Design the link between elbow and wrist of a small robot arm: light, closed against splashes, and good for a 65 Nm bending peak, with seven wires and their flat plugs passing through it. Taking z from the elbow piece's shoulder, that piece offers a 53.96 mm pilot 3 mm high, with six M4 threads on a 34 mm circle and a 3 mm dowel that stands 4 mm out of its face, 22.5 mm off centre and midway between two threads, and a seal needs a 0.7 mm gap outside the pilot; at the far end, with its seam at z = 121, the wrist's lip is 54.4 mm inside and 60.4 mm outside, reaches back to z = 114, and has eight radial M2.5 screws at z = 118.5, with a 2.5 mm key pin midway between two of them, 45° clockwise from the dowel as seen from the wrist. Inside the lip, a shoulder at z = 123.2 stops the link, with a 1 mm O-ring in its corner; a rubber band round the lip covers the screws, and needs a rim to seal on at z = 115.8. We make 1,000 a year.

The link must be light and hollow, with accurate ends, so it's a cored A356 gravity die casting with machined seats. It narrows to 51.4 mm at the waist with a 3.2 mm wall. At 65 Nm the stress there is about 12 MPa, so a thicker wall would mostly add moving mass.

At the elbow end a 6 mm floor sits on the pilot's face, and the rim stops at z = 0.7 to leave the seal its gap. The six M4 screws go in from inside: their heads reach 20.5 mm from the axis, and the wrist end's bore has a radius of 21 mm, so heads and key pass straight through. A 24 mm hole in the floor lets the plugs by. The dowel's hole is 4.5 mm deep, because a 4 mm one would leave the pin no end room: one that is 0.25 mm over length, as its tolerance allows, would hold the floor off the pilot's face. At 4.5 mm even that pin has 0.25 mm to spare, and 2.5 mm of metal still closes the hole.

The wrist end is a 54.34 mm spigot, 0.06 mm under the lip's bore. Its wall is about 6 mm thick, which gives the M2.5 threads more than two diameters.

The model, in build123d:

```python
"""Forearm, the link from elbow to wrist. It is screwed down on the face of the elbow piece's pilot; its rim stands off for the seal."""

import math
from functools import cache
from build123d import *

FOREARM = 215             # elbow's axis to the wrist's first axis
BEND_REACH = 46           # elbow's axis to the elbow piece's shoulder, z = 0
LEAD_IN = 0.5             # chamfer at bores, spigots and shaft ends
EDGE = 0.3                # chamfer at thin rims
SEAM_PLAY = 0.03          # off the radius of a seam's spigot; the radial screws draw the thin lip down on it
PIN_GRIP = 0.01           # off the hole of a pressed m6 pin
CAST_STOCK, END_STOCK = 1.5, 3      # on cast seats, and on end faces, whose stock holds their draft
CLEARANCE = {2: 2.4, 2.5: 2.9, 3: 3.4, 4: 4.5, 5: 5.5, 6: 6.6}
RING_WIDTH = 2.2          # the spigot runs this far past the seam
SEAM_GAP = 0.2            # rubber band to the link's rim
O_CORNER = 1.4
X_GLAND = 1.55
SEAL_STOP = 0.8
PRESSURE_RING = 2
KEY_ANGLE = 45
KEY_PLAY = 0.05
GEAR_SCREW = 3
WAVE_SCREW = 2
SPRING_ROOM = 1
TUBE_GRIP = 5
RING_HUB = 3.4
RING_GAP = 0.4
READ_HEAD = 1
BRIDGE = 3
BOARD = 1.6
THIN_GASKET_FITTED = 0.7
BOARD_NOTCH = 3.2
PLUG_GRIP = 2
PLUG_NOSE = 3
WIRE_GAP = 0.25
ROW_HALF = 2


class Connector:
    """A latched plug and its socket."""

    def __init__(self, family, poles):
        self.series, self.pitch, self.thick, ends, self.length, self.amps = family
        self.family, self.poles, self.span = family, poles, (poles - 1) * self.pitch
        self.wide, self.mated = self.span + ends, self.length + PLUG_GRIP

    def pole(self, k):
        return k * self.pitch - self.span / 2


POWER, DATA, SIGNAL = ("Pico-Lock", 2, 2, 6, 7, 5), ("Pico-Lock", 1.5, 2, 5.3, 6, 3), ("Pico-Clasp", 1, 3.1, 3, 4.8, 2)
CONNECTORS = {"Large bus": Connector(POWER, 6), "Large motor": Connector(POWER, 10), "Small bus": Connector(POWER, 4), "Small motor": Connector(POWER, 6),
              "Link": Connector(DATA, 4), "Brake": Connector(DATA, 5), "Hand": Connector(SIGNAL, 6), "Gripper": Connector(SIGNAL, 8),
              "Serial": Connector(SIGNAL, 5), "Light": Connector(SIGNAL, 4), "Strip": Connector(SIGNAL, 7), "Button": Connector(SIGNAL, 2)}


class Lead:
    """One wire of the harness, and the plug that it ends in."""

    def __init__(self, d, colour, plug):
        self.d, self.colour, self.plug = d, colour, plug


class Row:
    """Wires side by side, as an oval bush holds them."""

    def __init__(self, *wires):
        self.wires, self.width = wires, sum(wire.d + WIRE_GAP for wire in wires)
        self.centres = self.width - ROW_HALF      # of the bush's round ends
        self.y = {wire: sum(other.d + WIRE_GAP for other in wires[:k]) + (wire.d + WIRE_GAP - self.width) / 2 for k, wire in enumerate(wires)}


CAN, RAILS, USB = Lead(1.6, "blue", "Link"), Lead(1.6, "orange", "Link"), Lead(2, "grey", None)
PLUS, MINUS = ([Lead(1.4, colour, "bus") for _ in range(3)] for colour in ("red", "black"))


class Size:
    """One size of joint. Its z runs from the seam toward the cap, its x toward the port."""

    def __init__(self, **sizes):
        self.name, self.skin, self.port, self.band = sizes["name"], sizes["skin"], sizes["port"], sizes["band"]
        self.bore, self.spigot, self.lip_end, self.cap_seats = sizes["bore"], sizes["spigot"], sizes["lip_end"], sizes["cap_seats"]
        self.screw, self.seams, self.key = sizes["screw"], sizes["seams"], sizes["key"]
        self.roller, self.land, self.nut = sizes["roller"], sizes["land"], sizes["nut"]
        self.cup, self.boss_width, self.clamp = sizes["cup"], sizes["boss_width"], sizes["clamp"]
        self.rigid_width, self.pilot_length, self.gears, self.web = sizes["rigid_width"], sizes["pilot_length"], sizes["gears"], sizes["web"]
        self.outputs, self.output_screw = sizes["outputs"], sizes["output_screw"]
        self.shaft_seal, self.tube_seal = sizes["shaft_seal"], sizes["tube_seal"]
        self.stator, self.stack, self.end_turns = sizes["stator"], sizes["stack"], sizes["end_turns"]
        self.front_bearing, self.rear_bearing, self.tube_bearing = sizes["front_bearing"], sizes["rear_bearing"], sizes["tube_bearing"]
        self.tube, self.brake_plate, self.brake = sizes["tube"], sizes["brake_plate"], sizes["brake"]
        self.bridge_angle, self.board_r, self.leads = sizes["bridge_angle"], sizes["board_r"], sizes["leads"]
        self.rim = self.band + SEAM_GAP                      # the housing begins
        self.lip = self.bore - 0.3                           # the mating lip runs inside the housing's rim
        self.hollow = self.spigot - 2.5                      # cored bore behind a lip
        self.seam_angles, self.gear_angles, self.output_angles = ([(k + 0.5) * 360 / count for k in range(count)] for count in (self.seams, self.gears, self.outputs))
        self.seam_z = self.band / 2                          # screws and key lie under the band
        self.key_floor = self.seam_z - self.key[0] / 2 - EDGE
        self.sleeve, self.roller_seat = self.roller[0] / 2, self.roller[1] / 2
        self.inner_thread, self.outer_thread = self.sleeve - 0.5, self.bore + 0.5
        self.chamber = self.roller_seat - self.land - 0.5    # the shoulder behind the output bearing
        self.nut_z = self.lip_end + 0.5
        self.roller_z = self.nut_z + self.nut
        self.roller_end = self.roller_z + self.roller[2]
        self.sleeve_end = self.roller_end + self.nut
        self.nut_bore, self.nut_step = self.sleeve + self.land + EDGE, self.roller_z - 0.6
        self.x_root, self.x_z = self.nut_bore - X_GLAND, (self.nut_z + self.nut_step) / 2      # the X-ring's groove
        self.gear_z = self.sleeve_end + 0.5 + GEAR_SCREW     # face of the rigid ring
        self.boss_z = self.gear_z - self.cup                 # face of the flexspline's boss
        self.clamp_z = self.boss_z + self.boss_width
        self.clamp_end = self.clamp_z + self.clamp
        self.output_seat = self.output_screw[0] - RING_WIDTH
        self.heads_z = self.output_seat - PRESSURE_RING      # under the heads of the output screws
        self.mouth_z = self.heads_z - self.output_screw[0]
        self.gear_pin_z = self.output_seat + 0.4
        self.web_z = self.gear_z + self.rigid_width
        self.web_back = self.web_z + self.web
        self.plate_z = self.web_z + self.pilot_length
        self.plate_nose = self.web_z + 0.5
        self.plate_groove = self.plate_z + 1.1
        self.shaft_seal_z = self.plate_nose + SEAL_STOP
        self.front_bearing_z = self.shaft_seal_z + self.shaft_seal[2] + 0.2
        self.collar_z = self.front_bearing_z + self.front_bearing[2]
        self.stack_z = self.web_back + 1 + self.end_turns
        self.stack_end = self.stack_z + self.stack
        self.deck = self.stack_end + self.end_turns + 2      # seat of the brake plate
        self.brake_z = self.deck + self.brake_plate
        self.spring_z = self.brake_z - 1.5 - SPRING_ROOM
        self.rear_bearing_z = self.spring_z - self.rear_bearing[2]
        self.brake_end = self.brake_z + self.brake
        self.wave_z = self.gear_z - EDGE
        self.shaft_z = self.wave_z + 3
        self.tube_seal_z = self.wave_z - WAVE_SCREW - EDGE - self.tube_seal[2]      # clear of the generator's screws
        self.encoder_z = self.brake_end + RING_GAP
        self.shaft_end = self.encoder_z + RING_HUB
        self.output_ring_z = self.shaft_end + RING_GAP
        self.head_z = self.output_ring_z + RING_HUB + RING_GAP
        self.bridge_z = self.head_z + READ_HEAD
        self.bridge_angles = (self.bridge_angle, self.bridge_angle + 180)
        self.head_circle = self.tube_bearing[1] / 2 + 5
        self.tube_bore, self.tube_seat = self.tube - 1, self.tube - 0.25
        self.tube_z, self.tube_end = self.clamp_end - TUBE_GRIP, self.bridge_z + BRIDGE + EDGE
        self.board_z = self.bridge_z + BRIDGE + 2
        self.board_top = self.board_z + BOARD
        self.channel_floor = self.stator + 2.4
        self.riser_x = self.bore - 4.2                       # where the cables climb from the port
        self.bus, self.motor = CONNECTORS[self.name + " bus"], CONNECTORS[self.name + " motor"]
        self.wires = (*PLUS[:self.leads], *MINUS[:self.leads], USB, CAN, RAILS)
        self.row = Row(*self.wires)
        self.rim_plug = self.board_r - BOARD_NOTCH - 1.4     # backs of the motor's and the brake's plug


SMALL = Size(
    name="Small", skin=32.7, seam=32.6, port=32.3, cowl=0.7, band=5,
    cap_top=42.5, cap_slope=4, cap_r=31.7, cap_round=2.6, cap_wall=1.6, step=25.7, step_slope=23,
    skirt=18.7, skirt_slope=28, skirt_r=35.2, skirt_wall=1.2, cap_circle=27.5, cap_seats=(39, 36), cap_angles=(53, 130, 247, 335),
    bore=30.5, spigot=27.2, lip_end=7, screw=2.5, seams=8, seam_screw=8, key=(2.5, 6),
    roller=(50, 61, 5), roller_kn=(2.4, 3.5), roller_edge=0.1, land=1.5, nut=3.5,
    gear=14, ratio=100, gear_nm=(14, 36), pitch=18, cup=17.5, boss=11.5, boss_width=2.4, clamp=6,
    rigid=25, rigid_width=6, pilot=19, pilot_length=2, gears=8, gear_circle=22, gear_screw=12, web=6,
    outputs=6, output_circle=8.5, output_screw=(4, 14), pin_circle=9.25, preload=50,
    shaft_seal=(20, 25, 3), tube_seal=(11, 21, 4), x_ring=50.52, seam_o_ring=52.5, plate_o_ring=36,
    stator=25, stator_bore=15, stack=13, end_turns=3, rotor_seat=11, collar=11.8, motor_nm=0.2, motor_amps=7,
    front_bearing=(20, 27, 4), rear_bearing=(17, 26, 5), tube_bearing=(10, 15, 4),
    shaft_bore=6, tube=5.5, wave_circle=8, brake_seat=8.3, brake_flats=15, encoder_seat=7.3,
    brake_plate=4, brake=9, brake_r=20.5, brake_circle=18, brake_screw=14, brake_nm=0.4, brake_watts=4.8,
    encoder=15.5, bridge_angle=144, header_at=(13.5, 0), board_r=29, board_bore=5, board_circle=24.5, lead_circle=22,
    leads=2, bundle=2.3, channel=16)


class Tee:
    """A housing: its port's axis lies `cross` behind the seam, and the port's seam `reach` from the joint's axis."""

    def __init__(self, size, cross, reach, crown):
        self.size, self.cross, self.reach, self.crown = size, cross, reach, crown
        self.port = Location(Plane((reach, 0, cross), x_dir=(0, 0, 1), z_dir=(1, 0, 0)))
        self.cap_pillars = [cross + seat - size.brake_z for seat in size.cap_seats]


WRIST = Tee(SMALL, 52, 48, 38)
FOREARM_LENGTH = FOREARM - BEND_REACH - WRIST.reach
FOREARM_ROOT, FOREARM_WAIST, FOREARM_WALL = 32.5, 25.7, 3.2
SPIGOT_WALL = 6.5
LINK_BORE = 12
LINK_PILOT = 27
LINK_PILOT_LENGTH = 3
LINK_SEAM = THIN_GASKET_FITTED
LINK_CIRCLE, LINK_ANGLES, LINK_SCREW, LINK_SEAT, LINK_DOWEL = 17, range(30, 360, 60), 4, 20.8, 22.5
DOWEL = (3, 8)
UP, DOWN = (Align.CENTER, Align.CENTER, Align.MIN), (Align.CENTER, Align.CENTER, Align.MAX)
FLIP = Rot(180, 0, 0)


def chamfered(corners):
    """Corners (r, z) or (r, z, chamfer) as plain points."""
    points = []
    for k, (r, z, *chamfer) in enumerate(corners):
        for other in (corners[k - 1], corners[(k + 1) % len(corners)]) if chamfer else ():
            share = chamfer[0] / math.dist((r, z), other[:2])
            points.append((r + (other[0] - r) * share, z + (other[1] - z) * share))
        points += [] if chamfer else [(r, z)]
    return points


def half_section(*corners):
    points = chamfered(corners)
    area = sum(a[0] * b[1] - a[1] * b[0] for a, b in zip(points, points[1:] + points[:1]))
    with BuildSketch(Plane.XZ) as sketch:
        Polygon(*(points if area > 0 else points[::-1]), align=None)
    return sketch.sketch


def ring_section(inner, outer, start, end):
    return half_section((inner, start), (outer, start), (outer, end), (inner, end))


def axial(radius, angles, z, turn=Location()):
    return [Rot(0, 0, angle) * Pos(radius, 0, z) * turn for angle in angles]


def radial(radius, angles, z):
    return axial(radius, angles, z, Rot(0, 90, 0))


def drill(places, diameter, depth):
    with Locations(*places):
        Cylinder(diameter / 2, depth, align=DOWN, mode=Mode.SUBTRACT)


def cut_spigot(size, place):
    """The end of a tube, machined to enter the wrist's lip; here z runs from the seam back into the tube."""
    far, root, floor = -RING_WIDTH - 2 * END_STOCK, size.skin + 3, size.lip_end + 0.3
    spigot = size.spigot - SEAM_PLAY
    with BuildPart() as waste:
        revolve(half_section((root, far), (root, size.rim), (size.bore, size.rim), (size.bore, floor), (spigot, floor),
                             (spigot, -RING_WIDTH, O_CORNER), (0, -RING_WIDTH), (0, far)), Axis.Z)
    add(place * waste.part, mode=Mode.SUBTRACT)
    drill([place * at for at in radial(size.spigot, size.seam_angles, size.seam_z)], size.screw, SPIGOT_WALL + 1)
    drill([place * at for at in radial(size.spigot, [KEY_ANGLE], size.seam_z)], size.key[0] - PIN_GRIP, key_depth(size))


def key_depth(size):
    return size.key[1] - (size.lip - size.spigot) + 0.2


def spigot_stock(size):
    start, root = -RING_WIDTH - END_STOCK, size.band - CAST_STOCK
    return half_section((0, start), (size.spigot + CAST_STOCK, start), (size.port - 0.4, root), (0, root))


FOREARM_END = Pos(0, 0, FOREARM_LENGTH) * Rot(0, 180, 0)
LINK_SCREW_Z = LINK_PILOT_LENGTH + 6


def forearm_section(wall, start, end):
    """Half the forearm's outline: a waist between the elbow piece and the wrist."""
    first, last = -CAST_STOCK, FOREARM_LENGTH - SMALL.band + CAST_STOCK
    points = []
    for k in range(9):
        z = start + (end - start) * k / 8
        share = (z - first) / (last - first)
        waist = 0.5 * math.sin(math.pi * share) + 0.5 * math.sin(math.pi * share) ** 2
        full = FOREARM_ROOT + (SMALL.port - FOREARM_ROOT) * share
        points.append((full - (full - FOREARM_WAIST) * waist - wall, z))
    with BuildSketch(Plane.XZ.rotated((0, 0, 35))) as sketch:
        with BuildLine():
            Spline(*points)
            Polyline(points[-1], (0, end), (0, start), points[0])
        make_face()
    return sketch.sketch


@cache
def forearm_blank():
    with BuildPart() as blank:
        revolve(forearm_section(0, -CAST_STOCK, FOREARM_LENGTH - SMALL.band + CAST_STOCK), Axis.Z)
        with Locations((0, 0, -CAST_STOCK)):
            Cone(FOREARM_ROOT - 1, FOREARM_ROOT - 0.3, END_STOCK - CAST_STOCK, align=DOWN)
        add(FOREARM_END * Solid.revolve(spigot_stock(SMALL).face(), 360, Axis.Z))
    return blank.part


@cache
def forearm_room():
    mouth, start, end = SMALL.spigot - SPIGOT_WALL + 0.3, LINK_SCREW_Z + 1, FOREARM_LENGTH - SMALL.lip_end - 3
    with BuildPart() as room:
        revolve(forearm_section(FOREARM_WALL, start, end), Axis.Z)
        revolve(half_section((0, start), (LINK_SEAT + 3, start), (LINK_SEAT + 13, start + 10), (mouth + 14, end - 12), (mouth, end), (0, end)), Axis.Z, mode=Mode.INTERSECT)
        with Locations((0, 0, start)):
            Cylinder(LINK_BORE, start + END_STOCK, align=DOWN)
        with Locations((0, 0, end)):
            Cylinder(mouth, FOREARM_LENGTH - end + RING_WIDTH + END_STOCK, align=UP)
    return room.part


def plug_nose(thick, wide, length):
    with BuildSketch(Plane.XY.offset(length)) as nose:
        Rectangle(thick - 0.8, wide - 1.8)
        with Locations((0.4 - thick / 2, wide / 8)):
            Rectangle(0.4, 0.8)      # key
    return nose.sketch


def plug(thick, wide, length):
    with BuildPart() as part:
        extrude(plug_nose(thick, wide, length), amount=-PLUG_NOSE)
        with Locations((0, 0, length)):
            Box(thick - 0.2, wide - 1.4, PLUG_GRIP, align=UP)
    return part.part


floor, root = LINK_PILOT_LENGTH, FOREARM_ROOT + 2
with BuildPart() as arm:
    add(forearm_blank())
    add(forearm_room(), mode=Mode.SUBTRACT)
    revolve(half_section((0, floor), (LINK_PILOT, floor), (LINK_PILOT, LINK_SEAM, LEAD_IN), (FOREARM_ROOT - EDGE, LINK_SEAM),
                         (root, root - FOREARM_ROOT + LINK_SEAM + EDGE), (root, -2 * END_STOCK), (0, -2 * END_STOCK)), Axis.Z, mode=Mode.SUBTRACT)
    revolve(ring_section(0, LINK_SEAT, LINK_SCREW_Z, LINK_SCREW_Z + 2), Axis.Z, mode=Mode.SUBTRACT)
    cut_spigot(SMALL, FOREARM_END)
    drill(axial(LINK_CIRCLE, LINK_ANGLES, LINK_SCREW_Z), CLEARANCE[LINK_SCREW], LINK_SCREW_Z)
    drill(axial(LINK_DOWEL, [180], floor, FLIP), DOWEL[0] + KEY_PLAY, DOWEL[1] / 2 + 0.5)      # end room for a pin over length

result = arm.part
```
